The platform of a small piezo lift stage needs a flexible guide just beneath it, free of friction and lubricant, for use in vacuum. Take the part's centre as datum. Its rim is clamped between two 32 x 32 mm layers, outside an opening 21 x 21 mm with corners of 1.6 mm radius and arms 11 mm wide to y ±14.7 and 6.8 mm wide to x ±14.7. The moving parts grip it over 5 x 25 mm, long side in y, with M1.6 screws at (0, 0) and (0, ±9.5). They move 0.11 mm up and 0.12 mm down, 100 million times within that range. Side force is 2.4 N. It may add at most 10 N/mm to the lift's stiffness. Load screws, M1.6, at (±6, ±8) may poke through the plane. Body screws, M1.6, cross at (±8, ±13.4) and on a 24 mm square, 2 mm dowels at (13, -7) and (-13, 7). Quantity: 500 a year.

The load screws decide where the leaves can go. Four straight leaves start at the middle of the hub and run at 50° to the opening's corners. A screw at (6, 8) then passes about 0.75 mm beside a leaf 1.8 mm wide. Lying crosswise, the leaves take a side force from any direction along their length.

The sheet is 0.2 mm hard 301 strip, laser cut and electropolished so that the edges are smooth. With about 12 mm of free length, four leaves add 4 x 12EI/L³, some 6 N/mm. At the 0.12 mm end of travel the bending stress is 3Etd/L², near 100 MPa before the roots concentrate it, and 0.5 mm fillets ease them.

The hub is one strip of 5 x 25 mm, so all three screws clamp it. Dowel holes have 0.1 mm of clearance and don't buckle the sheet.

The model, in CadQuery:

```python
"""Upper guide. The leaves run from the hub's middle to the room's corners, clear of the load screws."""

import cadquery as cq

SIDE = 32
CORNER_R = 0.6
GUIDE_T = 0.2
BODY_SCREWS, MOUNT_HOLES = (16, 26.8), (24, 24)  # pitches; the outer four run through, for the user's M1.6 x 16 cap screws
ROOM, ROOM_W, BAY_W, WING_X, WING_W, ROOM_R = 29.4, 21, 11, 10.5, 6.8, 1.6  # cross-shaped room inside
DOWELS = [(13, -7), (-13, 7)]
DOWEL_IN_GUIDE = 2.1
CLEAR = 1.8
KEEL_W = 5
KEEL_L = 25
LEG_PITCH = 19
SET_BACK, LEAF_W, LEAF_R = 0.2, 1.8, 0.5
UPPER_LEAF = ((KEEL_W / 2, 0), 50, 14)
UP = (True, True, False)


def corners(pitch):
    return [(sx * pitch[0] / 2, sy * pitch[1] / 2) for sx, sy in ((-1, -1), (1, -1), (1, 1), (-1, 1))]


LEGS = [(0, -LEG_PITCH / 2), (0, LEG_PITCH / 2)]


def rounded_plate(width, depth, radius):
    return cq.Workplane("XY").box(width, depth, GUIDE_T, centered=UP).edges("|Z").fillet(radius)


def room_outline():
    """The room for the moving parts: a square with two arms in y and two in x."""
    return (
        rounded_plate(2 * WING_X, ROOM_W, ROOM_R)
        .union(rounded_plate(BAY_W, ROOM, ROOM_R))
        .union(rounded_plate(ROOM, WING_W, ROOM_R))
    )


def guide_sheet(start, angle, length):
    """A rim that the seam clamps, and four straight leaves, which take a side push or a tilt along their length."""
    leaf = (
        cq.Workplane("XY")
        .box(length, LEAF_W, GUIDE_T, centered=(False, True, False))
        .rotate((0, 0, 0), (0, 0, 1), angle)
        .translate((*start, 0))
    )
    leaves = (
        cq.Workplane("XY")
        .box(KEEL_W, KEEL_L, GUIDE_T, centered=UP)
        .union(leaf)
        .mirror("YZ", union=True)
        .mirror("XZ", union=True)
    )
    holes = (
        cq.Workplane("XY")
        .pushPoints([*corners(BODY_SCREWS), *corners(MOUNT_HOLES), *LEGS, (0, 0)])
        .circle(CLEAR / 2)
        .extrude(GUIDE_T)
    )
    dowel_holes = cq.Workplane("XY").pushPoints(DOWELS).circle(DOWEL_IN_GUIDE / 2).extrude(GUIDE_T)
    return (
        rounded_plate(SIDE - 2 * SET_BACK, SIDE - 2 * SET_BACK, CORNER_R)
        .cut(room_outline())
        .union(leaves)
        .edges("|Z")
        .filter(lambda e: leaves.val().distance(e) < 0.01)
        .fillet(LEAF_R)
        .cut(holes)
        .cut(dowel_holes)
    )


result = guide_sheet(*UPPER_LEAF)
```
